The last joint of a robot ends in a reducer, and users bolt their tools to a standard face. One piece connects the two.
- Tool side: ISO 9409-1-80-6-M8, with its 100 mm spigot, 50 mm recess, six M8 on 80 mm and an 8 mm pin.
- Reducer side: output carrier 89.92 mm across, to be centred over up to 5 mm of its length. It has twelve M6 threads on a 64 mm circle and a 4 mm pin midway between two of them, standing 4 mm out.
- The tool face lies 12 mm from the carrier's end face, and no screw may stand above it.
- Torque 610 N m at peak. Tools are changed often.
- A 6 mm gauge pin must find the joint's zero from the side, 7 mm behind the tool face and opposite the 8 mm pin.
- Dust and splashes. Quantity: 800 a year.

Two screw circles, 64 and 80 mm, have to share 12 mm of metal. Turning the tool pattern by 15° puts each M8 midway between two M6 screws. That leaves 2.8 mm between a thread and the nearest sunk head.

The disc is 100 mm across and 17 mm thick. A recess of 90 × 5 mm centres it on the carrier, and the standard's 50 mm recess is 6 mm deep. The M6 heads sink 6.5 mm and leave 5.5 mm of steel under them.

Friction carries the torque: 12 × 16 kN × 0.12 × 32 mm = 737 N m, above the 610 N m peak. That takes M6 screws of class 12.9; class 8.8 gives about 10 kN each, so only 461 N m, and the flange would slip. The small pin only fixes the angle.

C45 gives the M8 threads 12 mm of steel, 1.5 diameters, which stands up to frequent tool changes. The part is turned, drilled from both sides and nickel-plated against rust. A reamed hole in the rim takes the gauge.

The model, in FreeCAD:

```python
"""Tool flange: z = 0 on its rim at the reducer's side, the carrier's end face at z = 5, the tool face at z = 17."""

import math
import FreeCAD as App
import Part
from FreeCAD import Vector

X, Y, Z = Vector(1, 0, 0), Vector(0, 1, 0), Vector(0, 0, 1)
CLEAR = 6.6  # ISO 273, medium
HEAD = 10  # ISO 4762
LEAD_IN = 0.5
PILOT = 5  # how deep a reducer's carrier sits in its link
DATUM = (6, 9.5)  # each axis has a reamed hole in both its links; at its zero a two-pin gauge enters the pair
CARRIER, CARRIER_SCREWS, CARRIER_CIRCLE, DOWEL = 90, 12, 64, 4


def polar(r, degrees, z):
    return Vector(r * math.cos(math.radians(degrees)), r * math.sin(math.radians(degrees)), z)


def circle_of(z, d, count, start=0):
    return [polar(d / 2, start + 360 * k / count, z) for k in range(count)]


def ream(at, way, d, deep):
    """A reamed hole from at along way, with its lead-in and the drill's tip."""
    r = d / 2
    lead = Part.makeCone(r + 0.3, r, 0.3, at, way)
    bore = Part.makeCylinder(r, deep - 0.3, at + way * 0.3, way)
    tip = Part.makeCone(r, 0, 0.36 * r, at + way * deep, way)
    return lead.multiFuse([bore, tip])


def datum(at, way):
    """It begins 1 outside the point, which lies on the rim, and so goes 8.5 into the metal."""
    return ream(at - way, way, *DATUM)


FLANGE_THICK, TOOL_CIRCLE, FLANGE_TURN = 17, 80, 15  # tool face to ISO 9409-1-80-6-M8, with its 8 mm pin
FLANGE_D = 100

flange = Part.makeCylinder(FLANGE_D / 2, FLANGE_THICK)
flange = flange.cut(Part.makeCylinder(CARRIER / 2, PILOT))
flange = flange.cut(Part.makeCylinder(25, 6, Vector(0, 0, FLANGE_THICK - 6)))
rims = [e for e in flange.Edges
        if abs(e.CenterOfMass.z) < 1e-6 or abs(e.CenterOfMass.z - FLANGE_THICK) < 1e-6]
flange = flange.makeChamfer(LEAD_IN, rims)

cuts = []
for p in circle_of(FLANGE_THICK, CARRIER_CIRCLE, CARRIER_SCREWS, FLANGE_TURN):
    cuts.append(Part.makeCylinder(CLEAR / 2, FLANGE_THICK - PILOT + 1, p, -Z))
    cuts.append(Part.makeCylinder(math.ceil(HEAD + 1) / 2, 6.5, p, -Z))
cuts.append(ream(polar(CARRIER_CIRCLE / 2, FLANGE_TURN + 180 / CARRIER_SCREWS, PILOT), Z, DOWEL, 4.5))
for p in circle_of(FLANGE_THICK, TOOL_CIRCLE, 6):
    cuts.append(Part.makeCylinder(8 / 2, FLANGE_THICK - PILOT + 3, p, -Z))
cuts.append(ream(polar(TOOL_CIRCLE / 2, 90, FLANGE_THICK), -Z, 8, 8))
cuts.append(datum(Vector(0, -FLANGE_D / 2, 10), Y))

result = flange.cut(cuts)
Part.show(result)
```
